In a pair of powered pruning shears this is the fixed jaw: it holds the cane while a moving blade slides past its face.

- Datum: the pivot, a journal 7.98 mm in diameter; the jaw points along +y.
- A fixed 5 mm hardened pin at (0.5, -16) keeps it from turning.
- It shares a 12.15 mm slot with the blade (4 mm) and a washer (4 mm).
- The blade's shut edge runs through (1, 18), (2.5, 35) and (-8, 67), coming from the -x side, and must end up wholly over this jaw.
- A 15 mm cane at y = 43 takes 1,150 N; a stalled drive can put 67 N m on the pivot.
- Sap, grit and rain; ground flat again when worn.
- 1,000 a year.

The slot leaves 4 mm for this jaw, so its width must give the strength. At the pivot hole it is 17 mm wide, and the stalled drive's 67 N m gives about 67,000 / 175 = 380 MPa. A stall 65 mm out gives more at y = 45, where the jaw is 7.3 mm wide: 67,000 × 20 / 65 / 36 = 570 MPa. Hardened O1 carries that easily and keeps its edge. The outline is laser cut, and the faces and bores are ground after hardening.

The inner edge is a hollow arc that keeps a cane from sliding out. It lies behind the blade's shut edge by 4 mm at the heel, 3 in the middle and 2 at the tip, so the cut goes right through.

The tail reaches back round the fixed pin, which takes 67 / 0.016 = 4.2 kN. About 2.5 mm of steel surrounds its 5.1 mm hole. That hole has 0.1 mm of play and the pivot's 0.07, so the jaw slips on by hand.

CAD program (CadQuery, mm):

```python
"""Hook."""

import cadquery as cq

BLADE_T = 4
PIVOT_D = 8
TANG_PIN = 5
TANG_HOLE = (0.5, -16)
EYE_PLAY = 0.05

hook = (
    cq.Workplane("XY")
    .moveTo(-4.3, -17.5)
    .threePointArc((0.5, -21), (5.4, -17))
    .lineTo(8.5, 0)
    .threePointArc((8.8, 35), (-7.5, 69))
    .lineTo(-10, 67)
    .threePointArc((-0.5, 35), (-7, 8))
    .threePointArc((-8.7, 1.5), (-8, -5))
    .close()
    .extrude(BLADE_T)
    .faces(">Z")
    .workplane(origin=(0, 0, 0))
    .hole(PIVOT_D + EYE_PLAY)
    .pushPoints([TANG_HOLE])
    .hole(TANG_PIN + 2 * EYE_PLAY)
)

result = hook
```
